- Connects a gripper's crank to one sliding jaw, in pull when gripping and in push when opening.
- Pivots: M3 screws with flanged ball bearings, 3 x 7 x 3 mm, flange 8.1 x 0.8 mm. Their centres are 44.25 mm apart.
- At the crank end the screw's head is below, at the jaw end above. The bearing's flange lies toward the head each time.
- The crank's and the jaw's collars leave 4 mm of height for this part and its play.
- A fixed bridge runs past with its edge 8 mm from the jaw pivot's centre.
- Load: 2.25 N m of crank torque at a lever of 27.6 mm, so 82 N.
- The jaws must shut evenly, so pivot spacing must repeat from piece to piece.
- 240 a year.

An 82 N load is nothing for a flat bar: 82 / (2 x 2.5 x 3) = 5.5 MPa beside the bearing. The bearings decide the sizes.

The link is 3 mm thick, as wide as the bearing, and leaves 1 mm of the height for play. Eyes of 12 mm leave 2.5 mm of wall round the 7 mm bearing and stay 2 mm clear of the bridge. Between them the bar narrows to 7 mm, with 5 mm blends.

Flat 6061-T6 sheet can be cut by laser, but a laser edge is no bearing seat. Both holes are therefore drilled and reamed in one jig, which also fixes the 44.25 mm spacing. They are reamed to 6.99 mm for a light press fit.

Each seat has a 0.2 mm lead-in on the side where its bearing enters: one from below, the other from above. So each flange lies toward its screw's head, and the eye is caught between flange and collar.

The model, in build123d:

```python
"""Link."""

import math
from typing import NamedTuple
from build123d import *

Z = Vector(0, 0, 1)
ORIGIN = Vector(0, 0, 0)
PITCH = {2.5: 0.45, 3: 0.5, 4: 0.7, 5: 0.8, 8: 1.25}  # ISO 261, coarse
CLEAR = {2.5: 2.9, 3: 3.4, 4: 4.5, 5: 5.5, 8: 9}  # ISO 273, medium
COUNTERBORE = {3: 6.5, 4: 8}
SUNK_HEAD = 2.24  # ISO 10642: head diameter over thread diameter
LEAD_IN = 0.4  # chamfer on seats and spigots
CHIP_ROOM = 0.6  # a blind hole is drilled this much deeper than its pin needs


class Holes(NamedTuple):
    """Like holes in one face: "plain", "counterbore", "countersink", "tap", "ream" or "seat"."""

    kind: str
    size: float  # the screw's thread, or the diameter of a plain hole, reamed hole or seat
    at: list  # middles of the mouths
    out: Vector  # the way the mouths look
    depth: float
    sink: float = 0  # how far a screw sits under the face, or the lead-in of a reamed hole
    blind: bool = False


def polar(radius, angle, centre=(0, 0)):
    return centre[0] + radius * math.cos(math.radians(angle)), centre[1] + radius * math.sin(math.radians(angle))


THIN_PLATE = 3
CRANK_R = 40
CRANK_SHUT = 250
LINK_EYE = 12
LINK_WAIST = 7
PIVOT = (3, 7, 3)
PIVOT_PRESS = 0.01
JAW_PIVOT = (26, -18)
LINK_LENGTH = math.dist(polar(CRANK_R, CRANK_SHUT), JAW_PIVOT)
LINK_SEATS = [Holes("ream", PIVOT[1] - PIVOT_PRESS, [p], out, THIN_PLATE, 0.2) for p, out in ((ORIGIN, -Z), (Vector(LINK_LENGTH, 0, THIN_PLATE), Z))]


def drill(*patterns):
    """Cuts hole patterns into the part that is being built."""
    down = (Align.CENTER, Align.CENTER, Align.MAX)
    for holes in patterns:
        size, depth = holes.size, holes.depth
        with Locations(*(Plane(p, z_dir=holes.out) for p in holes.at)):
            Cylinder((CLEAR[size] if holes.kind.startswith("counter") else size) / 2, depth, align=down, mode=Mode.SUBTRACT)
            if holes.kind == "counterbore":
                Cylinder(COUNTERBORE[size] / 2, holes.sink, align=down, mode=Mode.SUBTRACT)
            elif holes.kind == "countersink":
                rim = SUNK_HEAD * size / 2 + holes.sink
                Cone(size / 2, rim, rim - size / 2, align=down, mode=Mode.SUBTRACT)
            elif holes.kind == "seat":
                Cone(size / 2 - LEAD_IN, size / 2 + LEAD_IN, 2 * LEAD_IN, align=down, mode=Mode.SUBTRACT)
            elif holes.kind == "tap" and holes.blind:
                Cylinder((size - PITCH[size]) / 2, depth + 2 * PITCH[size], align=down, mode=Mode.SUBTRACT)
            elif holes.blind:
                Cylinder(size / 2 - (0.1 if holes.kind == "ream" else 0), depth + CHIP_ROOM, align=down, mode=Mode.SUBTRACT)
            if holes.kind == "ream" and holes.sink:
                Cone(size / 2 - holes.sink, size / 2 + holes.sink, 2 * holes.sink, align=down, mode=Mode.SUBTRACT)


with BuildPart() as link:
    with BuildSketch() as shape:
        with Locations((LINK_LENGTH / 2, 0)):
            Rectangle(LINK_LENGTH, LINK_WAIST)
        with Locations((0, 0), (LINK_LENGTH, 0)):
            Circle(LINK_EYE / 2)
        fillet([v for v in shape.vertices() if abs(abs(v.Y) - LINK_WAIST / 2) < 0.01], 5)
    extrude(amount=THIN_PLATE)
    drill(*LINK_SEATS)

result = link.part
```
